The last link of a robot arm holds the last motor joint and offers a standard face for tools. 200 a year. The datum is where the joint's axis crosses the tool's axis.

- Tool face: 58 mm below the datum, to ISO 9409-1-40-4-M6: four M6 on a 40 mm circle, a 25 mm recess and a 6 mm pin. A round electrical socket, 8 mm across, sits in the face 18 mm off centre.
- Joint: the output face is 42 mm to one side and belongs to the neighbouring link, which must not be touched. Outside a recess 56 mm across, that link stands 0.5 mm nearer to the datum. The flange, 70 mm across with eight M3 on a 64 mm circle, seats 34.5 mm in from the output face. The motor behind it is 55 mm across.
- A turned cap closes the other end, 46 mm from the datum. Its spigot is 71.7 mm across and 10 long, with three M3 threads.
- The link above leaves 47 mm over the joint's axis.
- Leads run from the joint's tail to the socket.
- Peak torque: 36 N m.

I cast this link as a thin drum with a solid stub for the tools, in A356 by investment casting with a T6 heat treatment. The seat, tool face, holes and the cap's mouth, 72 mm across and 10 deep, are then machined. The mouth needs it because the cap's spigot has only 0.3 mm of play, and at 0.5% the casting may be 0.36 mm too tight.

The drum is 78 mm across with a 3 mm wall, so its 72 mm room clears the 70 mm flange, and 8 mm remain to the link above. It stops 1 mm short of the output face, which leaves 0.5 mm to the neighbouring link. An 8 mm ring inside carries the M3 threads round a 55 mm bore.

The stub is 52 mm across. That leaves 3 mm of metal outside the M6 threads, which are 12 mm deep. At the screws, about 25 mm of metal lies between the tool face and the drum's room, so the threads stay blind.

From the 4 mm deep recess a 20 mm bore runs up into the drum. The socket has its own 8 mm hole beside it, which opens into the drum for the leads. A 5 mm blend rounds the seam between stub and drum.

The model, in CadQuery:

```python
"""Hand housing."""

import cadquery as cq

PRESS = 0.02  # interference of a press fit, ground or reamed
LEAD_IN = 0.5
GAP = 0.5  # between links that turn on each other
PITCH = {6: 1}
CLEARANCE = {3: 3.4}
SUNK_HEAD = 2.24  # ISO 10642, times the thread
SUNK_BELOW = 0.3  # a countersunk head lies this far under a curved face; the cap's M3 screws lie 0.1 less
HAND = 58

# the cartridge of J7
RING = 70  # reducer, outside
LENGTH = 28.5  # from its output face to its back
STATOR = 50
SCREWS = 8
MOUNT_CIRCLE = RING - 6
HOUSING = STATOR + 5

HOUSING_FLANGE, SEAT_RING = 6, 8
J7_Y = -42  # output face
DRUM_WALL = 3
CAP_SPIGOT = 10
HAND_DRUM, HAND_END, HAND_NECK = 78, 46, 52
TOOL_CIRCLE, TOOL_RECESS, TOOL_PIN = 40, 25, 6  # ISO 9409-1-40-4-M6
TOOL_PLUG, TOOL_PLUG_AT = (8, 6), 18  # five spring contacts in the flange, which meet as the gripper goes on
BLEND = 5

RIM = J7_Y + 2 * GAP
SEAT = J7_Y + LENGTH + HOUSING_FLANGE
ROOM = HAND_DRUM / 2 - DRUM_WALL  # radius


def turned(profile, plane="XZ"):
    """Revolves corners (radius, height) about the plane's upright axis."""
    return cq.Workplane(plane).polyline(profile).close().revolve(360, (0, 0, 0), (0, 1, 0))


# drum and neck
drum = cq.Workplane("XZ", origin=(0, RIM, 0)).circle(HAND_DRUM / 2).extrude(RIM - HAND_END)
neck = cq.Workplane("XY").circle(HAND_NECK / 2).extrude(-HAND)
body = (
    drum.union(neck)
    .edges()
    .filter(lambda e: e.geomType() not in ("LINE", "CIRCLE"))
    .fillet(BLEND)
)

# The rooms of the reducer and of the motor.
bore = HOUSING / 2
rooms = turned(
    [
        (0, RIM - 1),
        (ROOM, RIM - 1),
        (ROOM, SEAT),
        (bore + LEAD_IN, SEAT),
        (bore, SEAT + LEAD_IN),
        (bore, SEAT + SEAT_RING),
        (ROOM, SEAT + SEAT_RING),
        (ROOM, HAND_END + 1),
        (0, HAND_END + 1),
    ],
    "XY",
)
body = body.cut(rooms)

# recess of the tool flange and the way through it, up to the drum's room
r, way = TOOL_RECESS / 2, 10
core = turned(
    [
        (0, -HAND - 1),
        (r + LEAD_IN, -HAND - 1),
        (r + LEAD_IN, -HAND),
        (r, -HAND + LEAD_IN),
        (r, -HAND + 4),
        (way, -HAND + 4),
        (way, 0),
        (0, 0),
    ]
).cut(cq.Workplane("XZ").circle(ROOM).extrude(HAND, both=True))
body = body.cut(core)

# M3 holes that hold the cartridge
seat_holes = (
    cq.Workplane("XZ", origin=(0, SEAT - 0.5, 0))
    .polarArray(MOUNT_CIRCLE / 2, 180 / SCREWS, 360, SCREWS)
    .circle(3 / 2)
    .extrude(-SEAT_RING - 1)
)
body = body.cut(seat_holes)

# countersunk cap screws
top = HAND_DRUM / 2
sink = (SUNK_HEAD * 3 + 2 * (SUNK_BELOW - 0.1)) / 2
shank = CLEARANCE[3] / 2
cap_screw = turned(
    [
        (0, top + 0.2),
        (sink, top + 0.2),
        (sink, top),
        (shank, top + shank - sink),
        (shank, top - DRUM_WALL - 0.5),
        (0, top - DRUM_WALL - 0.5),
    ]
).translate((0, HAND_END - CAP_SPIGOT / 2, 0))
for angle in (0, 120, 240):
    body = body.cut(cap_screw.rotate((0, 0, 0), (0, 1, 0), angle))

# M6 holes of the tool flange
tap_core = (6 - PITCH[6]) / 2
tap_depth = 12 + 2 * PITCH[6]
tool_screw = turned(
    [
        (0, -HAND - 0.2),
        (3, -HAND - 0.2),
        (3, -HAND + 12),
        (tap_core, -HAND + 12),
        (tap_core, -HAND + tap_depth),
        (0, -HAND + tap_depth + 0.6 * tap_core),
    ]
).translate((TOOL_CIRCLE / 2, 0, 0))
for angle in (45, 135, 225, 315):
    body = body.cut(tool_screw.rotate((0, 0, 0), (0, 0, 1), angle))

# reamed hole of the tool pin
pin = (TOOL_PIN - PRESS) / 2
tool_pin = turned(
    [
        (0, -HAND - 0.2),
        (pin, -HAND - 0.2),
        (pin, -HAND + 7),
        (0, -HAND + 7 + 0.6 * pin),
    ]
).translate((TOOL_CIRCLE / 2, 0, 0))
body = body.cut(tool_pin)

# hole of the tool plug, into the drum's room
tool_plug = (
    cq.Workplane("XY", origin=(0, TOOL_PLUG_AT, -HAND - 0.2))
    .circle(TOOL_PLUG[0] / 2)
    .extrude(HAND - ROOM + 1.2)
)
body = body.cut(tool_plug)

result = body
```
